- Two of these hide the sides of the vertical guide rails on a welding robot's column and keep spatter off them.
- Datum: the column's front face, at one side edge; heights from the foot plate.
- M4 threads in that face, 11.5 mm in from the edge, at heights of 116, 356, 596 and 836.
- The rail starts 18.5 mm in from the edge. Its guide blocks pass 5.5 mm in front of the face, starting 6 mm in, and reach 40 mm forward.
- A saddle on the blocks starts 4 mm in. A wider moving plate passes 67 mm forward.
- A plate overhangs at a height of 872 mm.
- Removed for greasing. Needed: 120 a year.

The room between column edge and guide block decides this cover. One fold in 1.5 mm DC01 sheet, laser-cut and powder coated, fits it.

The flange on the column is 17.5 mm wide and stops 1 mm short of the rail. With a button head on it, it stands 3.7 mm proud, so the blocks pass over with 1.8 mm to spare. The wing lies flush with the column's edge, 2.5 mm clear of the saddle. It reaches 49 mm forward, past the 40 mm blocks, and ends 18 mm before the wider moving plate.

It is 788 mm long, from 82 mm above the foot to 2 mm under the overhanging plate. The four 4.5 mm holes lie symmetrically about its middle, so the same piece, turned end for end, fits the other side.

The model, in build123d:

```python
"""Z side cover. x = 0 is the column's front face, with forward toward -x; y = 0 is its side edge; z = 0 is the cover's middle, 476 above the foot plate."""

import math
from build123d import *

def row(count, pitch, middle=0):
    return [middle + (k - (count - 1) / 2) * pitch for k in range(count)]


def pair(half, middle=0):
    return (middle - half, middle + half)


def grid(first, second):
    return [(a, b) for a in first for b in second]


CLEAR = {3: 3.4, 4: 4.5, 5: 5.5, 6: 6.6, 8: 9, 10: 11, 12: 13.5, 16: 17.5}
SHEET = 1.5
SIDE_COVER_W = 49
SIDE_COVER_L = 788
SIDE_COVER_FLANGE = 17.5
SIDE_COVER_BOLT = 11.5
SIDE_COVER_ZS = row(4, 240)
WAY = {"+x": (1, 0, 0), "-x": (-1, 0, 0), "+y": (0, 1, 0), "-y": (0, -1, 0), "+z": (0, 0, 1), "-z": (0, 0, -1)}
CENTRE, CUT = [(0, 0)], Mode.SUBTRACT
UNDER = (Align.CENTER, Align.CENTER, Align.MAX)


def spots(way, level, points=CENTRE):
    """Places on the face at level that looks along way; each point gives the other two of x, y and z."""
    k = "xyz".index(way[1])
    return [Plane((*p[:k], level, *p[k:]), z_dir=WAY[way]).location for p in points]


def holes(way, level, points, d, depth):
    """Holes into the face at level; a hole of a thread's own diameter is tapped."""
    with Locations(*spots(way, level, points)):
        Cylinder(d / 2, depth, align=UNDER, mode=CUT)


def outline(corners, plane=Plane.XY):
    """A sketch through corners (a, b), or (a, b, radius) where one is rounded."""
    points, runs = [Vector(*c[:2]) for c in corners], []
    for k, corner in enumerate(corners):
        here = points[k]
        if len(corner) < 3 or not corner[2]:
            runs.append([here])
            continue
        back, on = (points[k - 1] - here).normalized(), (points[(k + 1) % len(points)] - here).normalized()
        half, r = math.radians(back.get_angle(on)) / 2, corner[2]
        runs.append([here + back * r / math.tan(half), here + (back + on).normalized() * (r / math.sin(half) - r), here + on * r / math.tan(half)])
    with BuildSketch(plane) as sketch:
        with BuildLine():
            for before, run in zip(runs[-1:] + runs, runs):
                if (run[0] - before[-1]).length > 1e-6:
                    Line(before[-1], run[0])
                if len(run) > 1:
                    ThreePointArc(*run)
        make_face()
    return sketch.sketch


def prism(axis, span, corners, mode=Mode.ADD):
    """An outline in the other two of x, y and z, extruded along axis."""
    plane = {"x": Plane.YZ.offset(span[0]), "y": Plane.XZ.offset(-span[0]), "z": Plane.XY.offset(span[0])}[axis]
    extrude(outline(corners, plane), span[1] - span[0], dir=WAY["+" + axis], mode=mode)


def folded(axis, span, path, t, radius=None):
    """Bent sheet: path is one face of its section, and the metal lies to the left of it."""
    points, radius = [Vector(*p) for p in path], radius or t
    lefts = [Vector(a.Y - b.Y, b.X - a.X).normalized() for a, b in zip(points, points[1:])]
    near, far = [], []
    for p, a, b in zip(points, lefts[:1] + lefts, lefts + lefts[-1:]):
        turn, q = a.cross(b).Z, p + (a + b) * (t / (1 + a.dot(b)))
        bent = abs(turn) > 1e-6
        near.append((p.X, p.Y, bent * (radius + t * (turn > 0))))
        far.append((q.X, q.Y, bent * (radius + t * (turn < 0))))
    prism(axis, span, near + far[::-1])


with BuildPart() as part:
    folded("z", pair(SIDE_COVER_L / 2), [(-SIDE_COVER_W, 0), (0, 0), (0, SIDE_COVER_FLANGE)], SHEET)
    holes("+x", 0, grid([SIDE_COVER_BOLT], SIDE_COVER_ZS), CLEAR[4], SHEET)

result = part.part
```
